This block closes the idler end of a belt-driven slide and guides the belt tensioner. Datum: beam end face, base face, centre line.

- Beam: 70 mm wide up to 29 mm, 48 mm above; M5 threads at (28, 21) and (-28, 5.5); 3 mm dowels at (±24, 25.5), 4 mm proud
- Pulley carrier: 36 mm wide, from 13.8 to 50.8 mm height, 38 mm long, corners R7.5. Nose 15 mm from the beam, moves 4.5 mm inward and 6 mm outward; enters from the outer end, stays upright
- A cover on the outer face presses with 663 N
- Belt clamp enters up to 9 mm, within 24 × 20 mm, centred 32 mm up
- Sealing band, 25 mm wide, clamped across its full width at 45 mm height under a steel strip, 42 × 7 mm, by two M3 screws at ±16.5, 5.3 mm from the beam
- Urethane buffers, 6 × 8 mm, at (±18, 25.4), 2.5 mm proud
- Top below 60 mm; 1,200 a year

The carrier sets the length. Its 38 mm plus 4.5 and 6 mm of adjustment need a way 48.5 mm deep. The way stops there, so that the band's 9 mm shelf beyond it stays whole and the band can be clamped over its full width. With 1.5 mm between them the block is 59 mm long.

The way has 0.05 mm play on each side, which keeps the pulley upright. Above it remains a roof of about 3.1 mm, with the top at 54 mm.

Most of the section is constant: the stepped outline, a 26 × 22 mm window for belt and belt clamp, two screw passages and hollows that save metal. An extruded profile in 6063-T6 gives all of that in one saw cut. The way, shelf, dowel holes and threads are then milled, the way from the outer end.

Buffer pockets are 5.6 mm wide, so the 6 mm urethane holds itself. Paint finishes the outside.

The part in FreeCAD (millimetres):

```python
"""End block. The pulley carrier slides in a blind way that opens under the cover.

x runs from the outer face toward the beam, whose end face is at x = 59; y counts from the centre line, z from the base face.
"""

import FreeCAD as App
import Part
from FreeCAD import Vector

BODY_W = 70
BODY_H = 45
LEDGE_Z = 29
UPPER_W = 48
EDGE_R = 3
CELL_Y, CELL_Z, CELL_W, CELL_H = 28.7, 13.2, 7.4, 7.6  # hollow under each ledge
PORT_Y = 28
PORT_LOW = 5.5
PORT_HIGH = 21
DOWEL_DEPTH = 4.5
DOWEL_SLIP = 3.03
BODY_DOWEL_Y, BODY_DOWEL_Z = 24, 25.5
LEAD = 0.5                                             # lead-in at the mouth of the way
BELT_Z = 33
CLAMP_W = 7
CLAMP_SCREW_Y = 16.5
CLAMP_THREAD = 6
CLAMP_GAP = 0.2
BUFFER_SEAT = 5.6
BUFFER_DEPTH = 5.5
BUFFER_Y = 18
BUFFER_Z = 25.4
END_L = 59
END_H = 54
END_SHELF = 9
END_R = 2.5
WINDOW_W, WINDOW_H, WINDOW_Z, WINDOW_R = 26, 22, 32, 3.5            # passage for the belt and the belt clamp
END_CELL_W, END_CELL_H, END_CELL_Z = 44, 7, 7
FORK_W = 36
FORK_R = 7.5
FORK_PLAY = 0.05
FORK_BOTTOM, FORK_TOP, WAY_DEPTH = 19.2, 17.8, 48.5    # the blind way ends short of the band's shelf
SCREWS = {3: (0.5, 3.4, 5.5, 2.5), 4: (0.7, 4.5, 7, 3), 5: (0.8, 5.5, 8.5, 4), 6: (1, 6.6, 10, 5)}
CLEAR = {d: row[1] for d, row in SCREWS.items()}


def pair(y, z):
    return [(-y, z), (y, z)]


END_SCREWS = [(PORT_Y, PORT_HIGH), (-PORT_Y, PORT_LOW)]
BODY_DOWELS = pair(BODY_DOWEL_Y, BODY_DOWEL_Z)
BUFFERS = pair(BUFFER_Y, BUFFER_Z)
END_CLAMP_X = END_L - END_SHELF + CLAMP_GAP + CLAMP_W / 2


def outline(corners):
    """A face at x = 0 through square corners (y, z, radius)."""
    points = [Vector(0, y, z) for y, z, radius in corners]
    arcs = []
    for i, (y, z, radius) in enumerate(corners):
        p = points[i]
        back = (points[i - 1] - p).normalize()
        ahead = (points[(i + 1) % len(points)] - p).normalize()
        inward = back + ahead
        middle = p + inward * radius - inward * (radius / inward.Length)
        arcs.append((p + back * radius, middle, p + ahead * radius))
    edges = []
    for i, arc in enumerate(arcs):
        edges.append(Part.LineSegment(arcs[i - 1][2], arc[0]).toShape())
        edges.append(Part.Arc(*arc).toShape())
    return Part.Face(Part.Wire(edges))


def both_sides(half):
    return half + [(-c[0], *c[1:]) for c in reversed(half)]


def rounded_rectangle(y, z, w, h, r):
    return outline([(y + w / 2, z - h / 2, r), (y + w / 2, z + h / 2, r),
                    (y - w / 2, z + h / 2, r), (y - w / 2, z - h / 2, r)])


def bore(part, mouth, way, d, depth, lead=0):
    part = part.cut(Part.makeCylinder(d / 2, depth, mouth, way))
    if lead:
        part = part.cut(Part.makeCone(d / 2 + lead, d / 2, lead, mouth, way))
    return part


def tap_drill(d, thread):
    """Diameter and depth of the hole under a blind thread."""
    return d - SCREWS[d][0], thread + 3 * SCREWS[d][0]


def tapped(part, mouth, way, d, thread):
    part = bore(part, mouth, way, d, thread)
    return bore(part, mouth, way, *tap_drill(d, thread))


def fork_outline(grow=0):
    """Across the beam, about the idler's middle."""
    side = FORK_W / 2 + grow
    return outline(both_sides([(side, -FORK_BOTTOM - grow, FORK_R + grow), (side, FORK_TOP + grow, FORK_R + grow)]))


def end_outline():
    return outline(both_sides([(BODY_W / 2, 0, END_R), (BODY_W / 2, LEDGE_Z, END_R), (UPPER_W / 2, LEDGE_Z, 1), (UPPER_W / 2, END_H, EDGE_R)]))


along = Vector(END_L, 0, 0)
block = end_outline().extrude(along)
block = block.cut(rounded_rectangle(0, WINDOW_Z, WINDOW_W, WINDOW_H, WINDOW_R).extrude(along))
block = block.cut(rounded_rectangle(0, END_CELL_Z, END_CELL_W, END_CELL_H, 2).extrude(along))
for y, z in pair(CELL_Y, CELL_Z):
    block = block.cut(rounded_rectangle(y, z, CELL_W, CELL_H - 2, 1.5).extrude(along))
for y, z in END_SCREWS:
    block = block.cut(Part.makeCylinder(CLEAR[5] / 2, END_L, Vector(0, y, z), Vector(1, 0, 0)))

way = fork_outline(FORK_PLAY).translated(Vector(0, 0, BELT_Z)).extrude(Vector(WAY_DEPTH, 0, 0))
block = block.cut(way)
mouth = [e for e in block.Edges
         if e.BoundBox.XMax < 0.01
         and abs(e.CenterOfMass.y) < FORK_W / 2 + 1
         and BELT_Z - FORK_BOTTOM - 1 < e.CenterOfMass.z < BELT_Z + FORK_TOP + 1]
block = block.makeChamfer(LEAD, mouth)

block = block.cut(Part.makeBox(END_SHELF, BODY_W, END_H, Vector(END_L - END_SHELF, -BODY_W / 2, BODY_H)))
for y in (-CLAMP_SCREW_Y, CLAMP_SCREW_Y):
    block = tapped(block, Vector(END_CLAMP_X, y, BODY_H), Vector(0, 0, -1), 3, CLAMP_THREAD)
for y, z in BODY_DOWELS:
    block = bore(block, Vector(END_L, y, z), Vector(-1, 0, 0), DOWEL_SLIP, DOWEL_DEPTH, 0.3)
for y, z in BUFFERS:
    block = bore(block, Vector(END_L, y, z), Vector(-1, 0, 0), BUFFER_SEAT, BUFFER_DEPTH, 0.3)

result = block
Part.show(result)
```
